We need the piece that a racing quadcopter's battery rests on, under the flat belly plate. The pack weighs 180 g. A strap pulls it up against the plate, and in the hardest manoeuvre (8 g) it tries to slide with about 14 N.

Measured from the plate's centre, x toward the tail, screw heads on 7 mm washers stand 2.15 mm below the plate at (-9.1, ±7.8), (8.5, ±8.5) and (±15.25, ±15.25). The pack must not touch them, and a key must reach them with the piece in place. Four more heads, 1.65 mm high, sit at (-24, ±20.5) and (22.3, ±22.3).

It is used outdoors and in halls, from -5 to 35 °C. We need 300 a year.

The pack has to be gripped and held off the screw heads, so this is a soft pad thicker than they are high. At 3 mm it clears the 2.15 mm heads by 0.85 mm before the strap squeezes it. EPDM grips the pack's wrapping and stands weather.

The outline is 36 x 30 mm, which stays inside the four outermost heads. An 8 mm wide notch runs diagonally through each pair of inner heads and out at the corner. It leaves 0.5 mm round the 7 mm washers and lets a key in. What remains is a cross in one piece, at least 7.5 mm wide between notches, so it can be stuck on in one go. Its outer corners are rounded to 1 mm so that they don't start to peel.

The shape is flat, so it is laser-cut from self-adhesive sheet and needs no die.

The part in OpenSCAD (millimetres):

```openscad
// Battery pad. A rubber cross with a notch for each inner screw and stack screw.
// The pack lies against z = 0; the face at z = 3 sticks to the underside of the plate.

$fn = 96;

front_angle = 40.5;  // the arm's angle to the centre line
rear_angle = 45;
inner_radius = 12;
stack = 30.5;  // standard flight controller square
// the pack lies on this rubber, clear of all screw heads
grip_pad = [36, 30];
grip_pad_t = 3;
grip_pad_notch = 8;
grip_pad_r = 1;

function polar(r, angle) = [r * cos(angle), r * sin(angle)];

arms = [180 + front_angle, 180 - front_angle, rear_angle, -rear_angle];
inner_screws = [for (a = arms) polar(inner_radius, a)];
stack_holes = [for (s = [[-1, -1], [-1, 1], [1, 1], [1, -1]]) s * stack / 2];

// Slot centred on one point, with an end arc centred on the other
module slot(center, point, height) {
    hull()
        for (end = [point, 2 * center - point])
            translate(end) circle(d = height);
}

linear_extrude(grip_pad_t)
    offset(r = grip_pad_r) offset(delta = -grip_pad_r)
        difference() {
            square(grip_pad, center = true);
            for (i = [0 : 3])
                slot(stack_holes[i], inner_screws[i], grip_pad_notch);
        }
```
